In a generator set the engine's flywheel drives the alternator's rotor at 1500 rpm through two thin spring-steel discs, and this hub joins the discs to the rotor shaft, passes on up to 64 N·m and carries the shaft's front end; 400 are needed a year. Measured back from the discs' rear face, the shaft ends at 2 mm, its 45.04 mm seat carries a key 14 mm wide that stands 3.5 mm out of it from 33 to 133 mm, and the front of a fan on the same seat is at 101.2 mm. The discs are 3 mm thick together, with a 58 mm bore and six holes for M10 bolts on an 80 mm circle, under a 4 mm clamp ring with a 59 mm bore; the washers of the discs' outer screws come in to a radius of 92.5 mm, and dusty cooling air passes.

Bore, disc face and spigot must run true to each other, or the rotor's front end runs out. I turn the hub from C45 bar and cut all three in one chucking.

The hub reaches back 101.2 mm to the fan, so no spacer is needed. Its 45 mm bore is a press fit on the shaft. About 61 mm of straight key bears: 64 000 / 22.5 = 2840 N on 61 × 3.5 mm is 13 MPa.

The body is 66 mm in diameter, with 6.7 mm of metal over the keyway, and lets the tapped holes come out beside it. The flange is 104 mm across and 18 mm thick, so an M10 × 25 bolt through ring and discs fills it. Its front edge is rounded by 2 mm where the discs flex. The spigot, 57.94 mm, is 7 mm long and centres the discs; an undercut at its root lets them lie flat.

The model, in CadQuery:

```python
"""Coupling hub. x runs forward along the axis, and the discs' rear face is at x = 27.2."""

import cadquery as cq

PLAY = 0.06
DISC_DEPTH = 30.2
DISC_T = 1.5
SEAT_D = 45
UNDERCUT = (2, 0.3)
HUB_CIRCLE, HUB_D, HUB_FLANGE_D, HUB_FLANGE_T, HUB_SPIGOT, CLAMP_RING_T = 80, 66, 104, 18, 58, 4
ROTOR_FAN_X = (-121, -74)
HUB_FACE = DISC_DEPTH - 2 * DISC_T
KEY_W = 14
KEYWAY_RISE = 3.8

HUB_X = (ROTOR_FAN_X[1], DISC_DEPTH + CLAMP_RING_T)

(back, front), flange, spigot = HUB_X, HUB_FACE - HUB_FLANGE_T, (HUB_SPIGOT - PLAY) / 2

# Flange
hub = (
    cq.Workplane("YZ", origin=(flange, 0, 0))
    .circle(HUB_FLANGE_D / 2)
    .extrude(HUB_FLANGE_T)
    .faces("<X").edges().chamfer(1)
    .faces(">X").edges().fillet(2)
)

# Barrel, with a fillet at its root on the flange
barrel = cq.Workplane("YZ", origin=(back, 0, 0)).circle(HUB_D / 2).extrude(flange - back)
root = cq.selectors.BoxSelector(
    (flange - 1, -HUB_D / 2 - 1, -HUB_D / 2 - 1),
    (flange + 1, HUB_D / 2 + 1, HUB_D / 2 + 1),
    boundingbox=True,
)
hub = hub.union(barrel).edges(root).fillet(1.5)

# Spigot and bore
hub = hub.union(cq.Workplane("YZ", origin=(HUB_FACE, 0, 0)).circle(spigot).extrude(front - HUB_FACE))
hub = hub.cut(cq.Workplane("YZ", origin=(back, 0, 0)).circle(SEAT_D / 2).extrude(front - back))
hub = (
    hub.faces("<X").edges().chamfer(1)
    .faces(">X").edges(cq.selectors.RadiusNthSelector(0)).chamfer(0.5)
    .faces(">X").edges(cq.selectors.RadiusNthSelector(-1)).chamfer(1)
)

# Undercut at the foot of the spigot
undercut = (
    cq.Workplane("YZ", origin=(HUB_FACE, 0, 0))
    .circle((HUB_SPIGOT + 1) / 2)
    .circle(spigot - UNDERCUT[1])
    .extrude(1)
)

# Keyway
key_top = SEAT_D / 2 + KEYWAY_RISE
keyway = (
    cq.Workplane("YZ", origin=(back, 0, 0))
    .center(0, key_top / 2)
    .rect(KEY_W, key_top)
    .extrude(front - back)
)

# Bolt holes
bolts = (
    cq.Workplane("YZ", origin=(flange, 0, 0))
    .polarArray(HUB_CIRCLE / 2, 0, 360, 6)
    .circle(10 / 2)
    .extrude(HUB_FLANGE_T)
)

result = hub.cut(undercut).cut(keyway).cut(bolts)
```
